Air lines run side by side through the tape expander and must not creep or pull on their fittings. I want them held at three stations, with one design throughout. Allow two pieces a station, which makes six a machine and 360 a year.

The hoses are polyurethane, 6 mm outside and 4 inside, at 5 bar, and must stay open. Two stations are on the flat base plate and hold three hoses each. At one of them the space is 48 mm wide, between a circuit board and the side cover. The third is on a flat plate 86 x 80 mm on the lid. It holds two hoses and guides a sleeved 4.4 mm sensor cable in the third lane. The lid swings 70 degrees up to 60 times an hour, and the hoses flex right behind this station.

Fitters lay the hoses in from above and close the station afterwards. It's dry, at room temperature.

Two equal halves let the fitter lay the hoses in and then close the clamp, and one piece covers all three stations. I mill it from acetal, which is smooth. Sharp edges at the grooves' ends would chafe the hoses that flex behind the lid's station, so the edges at both ends of each groove are rounded to 0.5 mm, which still leaves 0.7 mm of flat between neighbouring grooves there. At 360 a year a mould isn't worth its cost.

Each half is 40 x 12 x 6 mm, so it fits the 48 mm space. Three half-round grooves lie 7.5 mm apart. Closed, they form bores of 5.8 mm, which squeeze a 6 mm hose by 0.2. That stops it creeping and hardly narrows its 4 mm bore. Because the halves meet face to face, tightening the screws harder can't crush the hoses.

Away from the rounded ends, 7.5 − 5.8 = 1.7 mm of acetal remain between grooves, and 3.1 under each groove.

Two M4 screws pass through both halves, 15 mm from the middle. Their 4.5 mm holes stay 2.35 mm clear of the outer grooves.

The part in build123d (millimetres):

```python
"""Hose clamp."""

from build123d import *

CLEAR = {3: 3.4, 4: 4.5, 5: 5.5, 6: 6.6, 8: 9}
UP = (0, 0, 1)
REAR = (0, 1, 0)
LEFT = (-1, 0, 0)
RIGHT = (1, 0, 0)
HOSE_D = 6
HOSE_H = 6
HOSE_LANES = (-7.5, 0, 7.5)
HOSE_CLAMP = (40, 12, HOSE_H)
HOSE_CLAMP_HOLES = [(-15, 0), (15, 0)]
HOSE_GRIP = HOSE_D - 0.2
GROOVE_EDGE = 0.5  # the radius at the grooves' ends, so that they don't chafe a hose that flexes there
STANDS, HANGS = (Align.CENTER, Align.CENTER, Align.MIN), (Align.CENTER, Align.CENTER, Align.MAX)


def at(x, y, z, out=UP):
    return Plane((x, y, z), x_dir=REAR if out[0] else LEFT if out == REAR else RIGHT, z_dir=out).location


def level(points, z, out=UP):
    return [at(x, y, z, out) for x, y in points]


def drill(places, d, deep):
    with Locations(*places):
        Cylinder(d / 2, deep, align=HANGS, mode=Mode.SUBTRACT)


with BuildPart() as clamp:
    Box(*HOSE_CLAMP, align=STANDS)
    drill([at(x, HOSE_CLAMP[1] / 2, HOSE_H, REAR) for x in HOSE_LANES], HOSE_GRIP, HOSE_CLAMP[1])
    fillet(clamp.edges().filter_by(GeomType.CIRCLE), GROOVE_EDGE)  # before the screw holes add circles of their own
    drill(level(HOSE_CLAMP_HOLES, HOSE_CLAMP[2]), CLEAR[4], HOSE_CLAMP[2])

result = clamp.part
```
